The leading end of a hospital robot needs a wall 360 mm long at its foot, leaning back 15 degrees between the floor plate and a deck 105.5 mm above it, with a hold by which one of two people lifts half of 23 kg. Seen from outside, with the middle of the lower edge as datum and heights along the slope, it takes a motion sensor's 23 mm dome at 36 mm, a finger cup behind the hold at 72 mm, a 22 mm panel switch 70 mm right and 39 mm up, a 96 x 56 mm circuit board behind it centred 98 mm left and 43 mm up, whose fuses must be reached from outside at 78 mm left and 35 mm up, and two rubber buffers 32 mm to each side at 14 mm. M4 screws meet it from the floor plate 110 mm to each side and from the deck 55 mm to each side; it is wiped with disinfectant, and 20 are made a year.

Nearly everything here is a hole in the right place, so a laser-cut sheet suits it: 1.21 mm steel, bent, welded to its neighbours and powder coated.

The hold is a rounded slot of 90 x 22 mm, wide enough for four fingers. The level flange above it gives the cup something to bear on, so the 113 N lift goes into a fold and not into the slot's thin edge. Two studs, 108 mm apart, keep the cup in place.

The fuses show through a 32 x 26 mm window with 2 mm corners. Clinch nuts 50 mm apart beside it take a cover, so fuses change without opening the base. The board hangs on four pressed standoffs, which need only 4.2 mm holes.

The switch gets the standard 22.3 mm panel hole, and the buffers 4.5 mm holes for their studs. Flanges at top and bottom, folded 75 and 105 degrees to lie level, carry nuts for the deck's and floor's screws.

CAD program (build123d, mm):

```python
"""Left wall."""

from math import cos, radians, sin, tan
from build123d import *

T_THIN = 1.21
T_DECK = 1.52
T_FLOOR = 1.9
T_SEAT = 3.04
RADIUS = {T_THIN: 1.3, T_DECK: 2, T_FLOOR: 2, T_SEAT: 3.5}
EDGE_BREAK = 0.2  # brushed on the cut edges of deck, skirt and floor plate, which are too large to tumble
SQUARE_HOLES = 25  # round holes up to this size keep square edges
CLEAR = {3: 3.4, 4: 4.5, 5: 5.5}
CLINCH = {4: (5.4, 7.9, 2), 5: (6.4, 8.7, 2)}  # hole, body, height
RIVET_HOLE = 6
STANDOFF_D = 4.2
BASE_L, BASE_W = 480, 360
FLOOR, DECK = 28, 135  # upper faces, above the ground
LEAN = 15
LIP = 17  # the skirt's inward flanges
TAB_L = 66
TAB_GAP = 0.6
DECK_PITCH_X, DECK_PITCH_Y, DECK_INSET = 120, 110, 11
FLOOR_SCREW_INSET = 10
FLOOR_SCREWS_X, FLOOR_SCREWS_Y = (-200, -75, 75, 200), (-110, 110)
PANEL_HOLE = 22.3  # IEC 60947-5-1 panel hole
DOME_Z, DOME_D, SENSOR_STUDS = 63, 23, 42
SLOT_Z, SLOT_L, SLOT_H, CUP_STUDS = 98, 90, 22, 108
SWITCH_Y, PANEL_Z = -70, 66  # in the left wall
FUSE_L = 32
FUSE_H = 26
FUSE_SCREWS = 50
BUFFER_PITCH = 64
BUFFER_Z = 42
POWER_Y = 98
POWER_Z = 70
POWER_SCREWS = [(x, y) for x in (-43, 43) for y in (-22, 14)]
FUSES_AT = (20, -8)
SIN, COS, TAN = sin(radians(LEAN)), cos(radians(LEAN)), tan(radians(LEAN))
UNDER_DECK = DECK - T_DECK
DECK_SHRINK = (DECK - FLOOR) * TAN - (T_DECK + TAB_GAP) / COS
DECK_L, DECK_W = BASE_L - 2 * DECK_SHRINK, BASE_W - 2 * DECK_SHRINK
DECK_SCREW_X, DECK_SCREW_Y = round(DECK_L / 2 - DECK_INSET), round(DECK_W / 2 - DECK_INSET)


def pair(pitch, at=(0, 0)):
    return [(at[0] + i * pitch / 2, at[1]) for i in (-1, 1)]


def slope(z):
    """Distance up a skirt wall to the height z."""
    return (z - FLOOR) / COS


def setback(t, angle=90):
    """From a bend's outer corner to where its radius begins."""
    return (RADIUS[t] + t) * tan(radians(angle / 2))


POWER_STANDOFFS = [(x - POWER_Y, y + slope(POWER_Z)) for x, y in POWER_SCREWS]  # these three lie on the left wall
FUSE_WINDOW = (FUSES_AT[0] - POWER_Y, FUSES_AT[1] + slope(POWER_Z))
BUFFERS = pair(BUFFER_PITCH, (0, slope(BUFFER_Z)))
CUT = Mode.SUBTRACT


def break_edges(flat, size, root=False):
    """Chamfers a flat's outline and openings on both faces; size 0 leaves it as cut. Small round holes stay square, and so does a flange's root."""
    if size:
        chamfer(flat.edges().filter_by(Plane.XY).filter_by(lambda e: 2 * e.radius > SQUARE_HOLES if e.is_closed else not root or e.center().Y > size), size)


def flange(origin, along, spans, angle, outline, t, on=Plane.XY, edge=0):
    """Folds a flange from an edge of a sheet that lies from z = 0 to t on the plane `on`.
    The edge runs through origin, with the sheet on its right; a positive angle folds up. Gives the flange's plane."""
    root = Plane(on.from_local_coords((*origin, 0)), on.x_dir * along[0] + on.y_dir * along[1], on.z_dir)
    hinge = Axis(root.from_local_coords((0, 0, t + RADIUS[t] if angle > 0 else -RADIUS[t])), root.x_dir * (1 if angle > 0 else -1))
    for a, b in spans:
        section = Face(Wire.make_polygon([root.from_local_coords(p) for p in ((a, 0, 0), (b, 0, 0), (b, 0, t), (a, 0, t))]))
        revolve(section, hinge, abs(angle))
        if edge:  # the sheet runs into the bend at its full thickness
            extrude(section, amount=edge, dir=-root.y_dir)
    turn = Axis((0, 0, 0), hinge.direction)
    plane = Plane(hinge.position + (root.origin - hinge.position).rotate(turn, abs(angle)), root.x_dir, root.z_dir.rotate(turn, abs(angle)))
    with BuildPart(mode=Mode.PRIVATE) as leaf:
        extrude(outline.faces(), amount=t, dir=(0, 0, 1))
        break_edges(leaf, edge, root=True)
    add(plane * leaf.part)
    return plane


def tongue(width, length, holes=(), d=0, corner=3):
    """A plain flange's outline, with its free corners rounded."""
    with BuildSketch(mode=Mode.PRIVATE) as outline:
        Rectangle(width, length, align=(Align.CENTER, Align.MIN))
        fillet(outline.vertices().group_by(Axis.Y)[-1], corner)
        if holes:
            with Locations(*holes):
                Circle(d / 2, mode=CUT)
    return outline.sketch


def skirt_wall(long, holes, edge, slot=False, window=None):
    """A sloped wall with a flange at top and bottom. The long walls lap over the short ones' ends at the welded hips."""
    t = T_THIN
    half = (BASE_L if long else BASE_W) / 2
    reach = half - (0.4 if long else t / COS + 0.05)
    low, high = setback(t, 90 + LEAN), slope(UNDER_DECK) - setback(t, 90 - LEAN)
    across = (BASE_W if long else BASE_L) / 2
    upper = (DECK_L if long else DECK_W) / 2 - TAB_L - 1
    top_row = across - (UNDER_DECK - FLOOR) * TAN - setback(t, 90 - LEAN) - (DECK_SCREW_Y if long else DECK_SCREW_X)
    lower, lip = half - 5, LIP - low
    inner = Plane.XY.offset(-t)
    with BuildPart() as wall:
        with BuildSketch(inner):
            Polygon((-reach + low * SIN, low), (reach - low * SIN, low), (reach - high * SIN, high), (-reach + high * SIN, high), align=None)
            dome = (0, slope(DOME_Z))
            for x, y, d in [(*dome, DOME_D + 0.6), *[(x, dome[1], 3) for x, _ in pair(SENSOR_STUDS)], *holes]:
                with Locations((x, y)):
                    Circle(d / 2, mode=CUT)
            if slot:
                with Locations((0, slope(SLOT_Z))):
                    SlotOverall(SLOT_L, SLOT_H, mode=CUT)
                    with Locations(*pair(CUP_STUDS)):
                        Circle(3 / 2, mode=CUT)
            if window:
                with Locations(window):
                    RectangleRounded(FUSE_L, FUSE_H, 2, mode=CUT)
        extrude(amount=t)
        break_edges(wall, edge)
        top_holes = [(k * DECK_PITCH_X, top_row) for k in (-1, 0, 1)] if long else [(x, top_row) for x, _ in pair(DECK_PITCH_Y)]
        flange((0, high), (1, 0), [(-upper, upper)], LEAN - 90, tongue(2 * upper, LIP - 1, top_holes, CLINCH[4][0]), t, inner, edge)
        with BuildSketch(mode=Mode.PRIVATE) as foot:
            Polygon((-lower, 0), (lower, 0), (lower - lip, lip), (lip - lower, lip), align=None)
            with Locations(*[(x, FLOOR_SCREW_INSET - low) for x in (FLOOR_SCREWS_X if long else FLOOR_SCREWS_Y)]):
                Circle(RIVET_HOLE / 2, mode=CUT)
        flange((0, low), (-1, 0), [(-lower, lower)], -90 - LEAN, foot.sketch, t, inner, edge)
    return wall.part


edge = EDGE_BREAK

holes = [(*spot, d) for spots, d in (([(-SWITCH_Y, slope(PANEL_Z))], PANEL_HOLE), (pair(FUSE_SCREWS, FUSE_WINDOW), CLINCH[4][0]), (POWER_STANDOFFS, STANDOFF_D), (BUFFERS, CLEAR[4])) for spot in spots]

result = skirt_wall(False, holes, edge, slot=True, window=FUSE_WINDOW)
```
